An infrared receiver sits above a chip socket, and its output must reach a pin on the far side. The chip has to lift straight out upward, so nothing else may cross over the socket. The cells and their bare minus terminal stand against its front, and other bare wires cross beneath its rear.

Use the centre of the socket's underside as datum. The socket is 10.2 x 10.2 mm and 4.5 mm high. Pin 4's tail hangs below it, 3.8 mm back and 3.8 mm left, 2.5 mm long and 0.5 mm wide fore and aft. The receiver's output lead, 0.45 mm thick, comes down beside the socket 4.9 mm ahead and 5.9 mm right of the datum, and ends 4.6 mm up.

The current is negligible. The robot shakes all the time it runs, and learners will probe the wire. Behind the socket keep within 2 mm. Needed: 20 a year.

With the top kept free, and the front and the underside taken, the way left is behind the socket. The wire starts across the rear edge of pin 4's tail, 0.83 mm down, and runs out to the left. It climbs to half the socket's height, passes behind it, and comes forward along the right side. At the receiver's lead it turns up.

Plastic needs no electrical gap, but I leave 0.5 mm behind the socket and nearly 0.6 mm beside it, so the wire can be fitted from the rear after the socket is glued. It stands less than 1 mm proud of the socket's rear face.

At the top it lies directly behind the lead, and the two overlap by 1.9 mm, enough for a sound lap joint.

The signal would pass through far thinner wire. I take 0.45 mm copper because it is held only at its two ends and gets shaken and probed. It is bare, tinned, and bent on 0.8 mm radii.

CAD program (CadQuery, mm):

```python
"""Signal wire. x points ahead, y left and z up; the centre of the socket's underside is at (-9.76, 0, 6.6)."""

import cadquery as cq

PITCH = 2.54
ROW_Y = 7.62 / 2
POSITIONS = 8
CHASSIS_H, DECK_H = 3.2, 3.4
DECK_TOP = CHASSIS_H + DECK_H
DECK_SHIFT = 0.4  # the deck's contacts stand ahead of the posts
SOCKET_L = 10.2
SOCKET_H = 4.5
TAIL_L = 2.5
TAIL_W = 0.5
WIRE_D = 0.45
WIRE_R = 0.8
SIDE_Y, LOOP_X = 5.9, -15.6  # the receiver's wires pass beside and behind the chip socket
LAP, OVERRUN = 2, 0.7  # of a soldered end along another wire, and beyond a post


def pocket_x(position):
    return (position - (POSITIONS + 1) / 2) * PITCH


def contact_x(position):
    """Positions 0 and -1 are the chip socket's overhanging ones."""
    return pocket_x(position) + DECK_SHIFT


SOCKET_X = contact_x(0.5)
SOCKET_TOP = DECK_TOP + SOCKET_H
REAR_X = SOCKET_X + SOCKET_L / 2
FOLD_X = REAR_X - WIRE_D / 2  # the receiver's leads turn down here, outboard of the chip's pins; with the cells out the receiver folds forward, and frees the chip
ON_TAIL = (TAIL_W + WIRE_D) / 2
ROOT_Z = DECK_TOP - TAIL_L / 3  # a level on the overhanging tails
OUTER_TAIL_X = contact_x(-1) - ON_TAIL
RISE_X, LOOP_Z = FOLD_X - WIRE_D, DECK_TOP + SOCKET_H / 2

# pin 4 round the rear of the chip socket to the receiver's output
corners = [
    cq.Vector(OUTER_TAIL_X, ROW_Y - OVERRUN, ROOT_Z),
    cq.Vector(OUTER_TAIL_X, SIDE_Y, ROOT_Z),
    cq.Vector(LOOP_X, SIDE_Y, LOOP_Z),
    cq.Vector(LOOP_X, -SIDE_Y, LOOP_Z),
    cq.Vector(RISE_X, -SIDE_Y, LOOP_Z),
    cq.Vector(RISE_X, -SIDE_Y, SOCKET_TOP + LAP),
]

# every bend is square, so it begins and ends one radius from its corner
edges = []
start = corners[0]
for before, corner, after in zip(corners, corners[1:], corners[2:]):
    heading = (corner - before).normalized()
    bend_start = corner - heading * WIRE_R
    bend_end = corner + (after - corner).normalized() * WIRE_R
    edges.append(cq.Edge.makeLine(start, bend_start))
    edges.append(cq.Edge.makeTangentArc(bend_start, heading, bend_end))
    start = bend_end
edges.append(cq.Edge.makeLine(start, corners[-1]))
path = cq.Wire.assembleEdges(edges)

result = cq.Workplane("XZ", origin=corners[0].toTuple()).circle(WIRE_D / 2).sweep(path)
```
